Design the right front arm of a folding quadcopter, which carries one geared rotor lifting 0.48 N; measure from its pivot axis, x outward, y to the left and z up from the pod's underside. It turns 121.5° on a 4 mm post between faces at z 1.7 and 8.3, and a sprung tooth, whose tip is 5.3 mm from the pivot at 149° from x when open and 270.5° when folded, must press it onto its stop at both ends. The rotor axis is at (74, 2.5), with two 3 mm flanged bushes seated at z 6.1 and 12.4 and a gear 14 across reaching z 8.2; a motor 8 x 20.2 lies along the arm at y 2.5, z 5.2 with its front face at x 66 and a rubber ring squeezed to 1.2 mm behind it, and needs air, two 0.7 mm leads leave upward through the root, and a cover, which carries a landing leg centred at (76.9, 2.5), closes the arm from below with screws at (27, 2.5), (74, -6.6) and (74, 11.6); 100,000 a year.

The motor and the gear go in from below, so the arm is a channel open downward, 10.5 mm wide with 0.95 mm walls, moulded in ABS. Its root is only 6.4 thick to fit between the hinge faces. Beyond that the roof steps up to clear the motor.

Both bushes sit in one 5 mm tube, formed in line by the same mould, so the shaft can't be skewed by an assembly error. Saddles at x 50 and 63 centre the motor, and two stops take its front face. Twelve 2 mm holes in the roof let its heat out.

The eye is 4.2 mm, about 0.1 clear of the post all round. Two ridges on the root reach 6.05 mm from the pivot, so they push the tooth back by about 0.7 as they pass. Each lies 6.2° inside the tooth's place at that end of the swing, so the tooth rests on the ridge's far flank and presses the arm home. A slot beside the eye passes the leads.

The model, in build123d:

```python
"""Front arm right."""

import functools
import math
from build123d import *

WALL, DRAFT, LEAD_IN = 1.0, 1.0, 0.3
THIN_WALL = 0.95
BLEND = 0.6
COVE = 0.5
SMALL_PILOT = 1.1
ARM_L, ARM_HALF, ARM_H = 74, 5.25, 10.4
FRONT = dict(pivot=(24, 17), z=27.8, open=31, folded=-90.5, aside=2.5, root=(1.8, 8.2), step=(17.6, 22.8), slant=-36, crest=11.2, rise=(38, 45), stop=(8.8, 12.5, 1.1), brace=(65, 13.5, 0.9), leaf_z=29.7)
REAR = dict(pivot=(24, -43), z=5.8, open=-20.5, folded=84.5, aside=0, root=(2.9, 10.7), step=(17, 20), slant=36, crest=12.5, rise=(9, 45), stop=(6.4, 10, 3.5), brace=(-51, 9.2, 1.5), leaf_z=11.4)
EYE_D = 4.2
DETENT_R, DETENT_LEAD, RAMP, TIP_R = 6.05, 6.2, 50, 0.25
BULKHEAD_X, LEAD_Z = 10.6, 1.6  # takes the end stops' push, and holds the motor's leads
LEAD_HOLE_X = 3.95
ARM_VENT_D, ARM_VENT_PITCH, ARM_VENT_ROWS, ARM_VENT_X = 2, 4, 4.4, 50
POD_D, POD_DRAFT = 18, 4
EAR_AT = 9.1
EAR_D = 4.8
EAR_Z = 2.1
EAR = [(2.25, EAR_Z), (2.15, 6, 3), (1.45, 7.6, 3), (1.35, 9.9)]  # radius, z, blend
COVER_SCREW_X = 27
LEDGE_R = 7.4
TUBE_D = 5
TUBE_Z = (6.1, 12.4)
MOTOR_D = 8
MOTOR_L = 20.2
MOTOR_X, MOTOR_Z, SADDLES = 66, 5.2, (50, 63)
MOTOR_RING_GAP = 1.2
MOTOR_BACK = MOTOR_X - MOTOR_L
SHAFT_D = 1.5
BUSH_D = 3
BUSH_L = 2.5
PRESS = 0.04
SIDES = (1, -1)


def tan(degrees):
    return math.tan(math.radians(degrees))


def oblong(x0, x1, y0, y1, r=0):
    return [(x0, y0, r), (x1, y0, r), (x1, y1, r), (x0, y1, r)]


def outline(corners, inset=0, z=0):
    """The closed line through rounded corners, moved in by inset, at height z."""
    points = [Vector(c[0], c[1], z) for c in corners]
    hand = math.copysign(1, sum(a.cross(b).Z for a, b in zip(points, points[1:] + points[:1])))
    bends = []
    for before, here, after, corner in zip(points[-1:] + points, points, points[1:] + points[:1], corners):
        a, b = (here - before).normalized(), (after - here).normalized()
        turn = math.atan2(a.cross(b).Z, a.dot(b)) * hand
        way, inward = math.copysign(1, turn), Vector(0, 0, hand).cross(a + b).normalized()
        tip = here + inward * (inset / math.cos(turn / 2))
        r = max(corner[2] - inset * way, 0.2) if len(corner) > 2 and corner[2] else 0
        run = r * math.tan(abs(turn) / 2)
        bends.append((tip - a * run, tip + inward * (way * r * (1 / math.cos(turn / 2) - 1)), tip + b * run))
    edges = []
    for bend, following in zip(bends, bends[1:] + bends[:1]):
        if (bend[0] - bend[2]).length > 1e-6:
            edges.append(Edge.make_three_point_arc(*bend))
        if (bend[2] - following[0]).length > 1e-6:
            edges.append(Edge.make_line(bend[2], following[0]))
    return Wire(edges)


def prism(corners, z0, z1, draft=DRAFT, inset=0):
    """An outline drawn from z0 up or down to z1, narrowing by the draft."""
    if not draft:
        return Solid.extrude(Face(outline(corners, inset, z0)), (0, 0, z1 - z0))
    return Solid.make_loft([outline(corners, inset, z0), outline(corners, inset + abs(z1 - z0) * tan(draft), z1)], ruled=True)


def peg(at, d, z0, z1, draft=0.5):
    """A round boss or core pin, d across at z0, narrowing toward z1."""
    base, high = Plane((*at, z0), x_dir=(1, 0, 0), z_dir=(0, 0, z1 - z0)), abs(z1 - z0)
    return Solid.make_cone(d / 2, d / 2 - high * tan(draft), high, base) if draft else Solid.make_cylinder(d / 2, high, base)


def lead_in(at, d, z, way, size=LEAD_IN):
    """The chamfer at the mouth of a bore that runs up (1) or down (-1) from z."""
    return peg(at, d + 2 * size, z, z + way * (size + 0.1), 45)


def along(profile, y0=-80, y1=80):
    """A profile (x, z), drawn along from y0 to y1."""
    return prism(profile, -y1, -y0, 0).transform_shape(Plane.XZ.reverse_transform)


def facing(shape, plane):
    """A feature that was drawn up z, laid along a plane's normal."""
    return shape.transform_shape(plane.reverse_transform)


def coved(room, way, radius=COVE):
    """A room whose roof (1) or floor (-1) meets its walls in a radius."""
    room = room.solid()
    walls = {edge for face in room.faces() if abs(face.normal_at().Z) < 0.1 for edge in face.edges()}
    return room.fillet(radius, [edge for face in room.faces() if face.normal_at().Z * way > 0.1 for edge in face.edges() if edge in walls])


def height(line, at):
    """The height of a straight line ((a, z), (b, z)) at a place."""
    (a, za), (b, zb) = line
    return za + (zb - za) * (at - a) / (b - a)


def arm_outline(arm):
    r, right, left = ARM_HALF, arm["aside"] - ARM_HALF, arm["aside"] + ARM_HALF
    if not arm["aside"]:
        return [(-r, -r, r), (ARM_L, -r, 0), (ARM_L, r, 0), (-r, r, r)]
    heel = r * tan(30)
    return [(-r, -r, r), (2.5, -r, 7), (8, right, 7), (ARM_L, right, 0), (ARM_L, left, 0), (-r + (left - heel) / tan(30), left, 7), (-r, heel, r)]


def under_arm(arm, lift=0):
    """All that lies below an arm's lower edge."""
    return along([(-20, -40), (-20, arm["root"][0] + lift), (arm["rise"][0], arm["root"][0] + lift), (arm["rise"][1], lift), (100, lift), (100, -40)], -30, 30)


def over_arm(arm, wall=0):
    """All that lies over an arm's top; the step up from its root runs aslant."""
    root, (start, end) = arm["root"][1] - wall, arm["step"]
    profile = [(-40, 30), (-40, root), (start + 0.5 * wall, root, 2), (end + 0.5 * wall, arm["crest"] - wall, 4), (ARM_L - 11, ARM_H - wall), (120, ARM_H - wall), (120, 30)]
    way = Vector(tan(arm["slant"]), 1, 0) * 20
    return Solid.extrude(facing(Face(outline(profile)), Plane.XZ).translate(Vector(0, arm["aside"], 0) - way), way * 2)


def arm_body(arm, wall=0):
    """Beam and pod as a solid body; with wall, the room inside."""
    beam = (prism(arm_outline(arm), -1, 15, inset=wall - tan(DRAFT)) - over_arm(arm, wall)).solid()
    pod = peg((ARM_L, arm["aside"]), POD_D - 2 * wall + 2 * tan(POD_DRAFT), -1, ARM_H - wall, POD_DRAFT)
    rims = [face.edges().sort_by(Axis.Z)[1:] for face in beam.faces() if abs(face.normal_at().Z) < 0.1 and face.center().X < ARM_L - 1]
    beam = beam.fillet(COVE if wall else BLEND, [edge for rim in rims for edge in rim if edge.bounding_box().min.Z > 0])
    return beam + (coved(pod, 1) if wall else pod)


def ears(y=0):
    return [(ARM_L, y + side * EAR_AT) for side in SIDES]


def ear_notches(y):
    return [peg(at, EAR_D + 0.2, -1, EAR_Z, 0) for at in ears(y)]


def motor_seat(y=0):
    """The saddles of arm and cover centre the can."""
    return facing(peg((y, MOTOR_Z), MOTOR_D - PRESS, MOTOR_BACK, MOTOR_X, 0), Plane.YZ)


def cover_floor(arm, x):
    """The height of an arm's lower edge."""
    return height([(arm["rise"][0], arm["root"][0]), (arm["rise"][1], 0)], min(max(x, arm["rise"][0]), arm["rise"][1]))


def roof_height(arm, x):
    """The height of the middle of an arm's roof."""
    return height([(arm["step"][1], arm["crest"]), (ARM_L - 11, ARM_H)], x) - WALL / 2


def cover_screw_seat(arm):
    return cover_floor(arm, COVER_SCREW_X) + 1.3


def tooth(tip, high):
    """A detent tooth's outline, pointing along x."""
    blunt = TIP_R * (1 / math.cos(math.radians(RAMP)) - 1)
    half = (high + blunt) / tan(RAMP)
    return [(tip - high, -half, 0), (tip + blunt, 0, TIP_R), (tip - high, half, 0)]


def cross_wall(x, y, foot, notch, notch_top):
    """A wall across an arm's channel, with a notch for the leads."""
    return prism(oblong(x - 0.47, x + 0.47, y - 6, y + 6), foot, 13, -0.5) - prism(oblong(x - 1, x + 1, y - notch, y + notch), notch_top, 0, -DRAFT)


def arm_vents(y):
    return [peg((ARM_VENT_X + at.position.X, y + at.position.Y), ARM_VENT_D, ARM_H - 2.2, 14, -0.5) for at in GridLocations(ARM_VENT_PITCH, ARM_VENT_ROWS, 6, 2).local_locations]


@functools.cache
def right_arm(front):
    arm = FRONT if front else REAR
    y, (low, high), roof = arm["aside"], arm["root"], ARM_H - WALL / 2
    rotor, way = (ARM_L, y), math.copysign(DETENT_LEAD, arm["open"] - arm["folded"])
    detent, inside, stop_x = prism(tooth(DETENT_R, 1.3), low, high - 0.4, 0.5), arm_body(arm, WALL / 2), MOTOR_BACK - MOTOR_RING_GAP
    ear = turned([(0, EAR_Z), *EAR, (0, EAR[-1][1])])
    with BuildPart() as part:
        add(arm_body(arm))
        with Locations(*ears(y)):
            add(ear)
        add([detent.rotate(Axis.Z, angle) for angle in (180 - arm["open"] + way, 180 - arm["folded"] - way)])
        add([arm_body(arm, THIN_WALL), under_arm(arm)], mode=Mode.SUBTRACT)
        add(ear_notches(y), mode=Mode.SUBTRACT)
        # eye with its webs, bulkhead, bearing tube, saddles and stops of the motor, screw boss
        add(peg((0, 0), EYE_D + 2.1, low, high - 0.5, -0.6))
        add([prism(oblong(2.5, 7, -0.45, 0.45), low, high, -0.5).rotate(Axis.Z, angle) & inside for angle in (90, 180, 270)])
        add(cross_wall(BULKHEAD_X, y, low, 1.1, low + LEAD_Z + 0.6) & inside)
        add(cross_wall(stop_x - 0.5, y, WALL + 0.4, 1.9, MOTOR_Z + 1.7) & inside)
        add([peg(rotor, TUBE_D, TUBE_Z[0], roof, -0.5), peg(rotor, TUBE_D, TUBE_Z[1], roof, -0.5)])
        add([prism(oblong(x - 0.45, x + 0.45, y - 4.5, y + 4.5), MOTOR_Z + 2.2, roof_height(arm, x), -0.5) for x in SADDLES])
        add([prism(oblong(MOTOR_X + 0.06, MOTOR_X + 1, y + side * 2.6, y + side * 4.6), WALL, roof, -0.6) for side in SIDES])
        if front:  # the leg's cover bears on this ledge and on the motor's stops
            add((prism(oblong(ARM_L, ARM_L + 10, y - 4.5, y + 4.5), WALL, ARM_H - 3, -0.5) & inside) - peg(rotor, 2 * LEDGE_R + 0.15, 0, ARM_H))
        add(peg((COVER_SCREW_X, y), 3.2, cover_screw_seat(arm) + WALL, arm["crest"] - 0.7, -0.5))
        add(motor_seat(y), mode=Mode.SUBTRACT)
        add([peg((0, 0), EYE_D, low - 0.5, 15, -0.6), peg(rotor, SHAFT_D + 0.7, 0, 15, 0)], mode=Mode.SUBTRACT)
        add([peg(rotor, BUSH_D - PRESS, end - way * 0.5, end + way * (BUSH_L - 0.4), 0) for end, way in zip(TUBE_Z, SIDES)], mode=Mode.SUBTRACT)
        add([lead_in((0, 0), EYE_D + 0.1, high, -1), *(lead_in(rotor, BUSH_D - PRESS, end, way) for end, way in zip(TUBE_Z, SIDES))], mode=Mode.SUBTRACT)
        add([peg(at, SMALL_PILOT, 0, EAR_Z + 4.3, 0) for at in ears(y)], mode=Mode.SUBTRACT)
        add(peg((COVER_SCREW_X, y), SMALL_PILOT, 0, cover_screw_seat(arm) + 5.7, 0), mode=Mode.SUBTRACT)
        with BuildSketch(Plane.XY.offset(high - 1.5)):
            with Locations((LEAD_HOLE_X, 0)):
                SlotOverall(2.8, 1.3, rotation=90)
        extrude(amount=2, mode=Mode.SUBTRACT)
        add(arm_vents(y), mode=Mode.SUBTRACT)
    return part.part


def turned(profile):
    with BuildPart() as part:
        with BuildSketch(Plane.XZ):
            add(Face(outline(profile)))
        revolve(axis=Axis.Z)
    return part.part


result = right_arm(True)
```
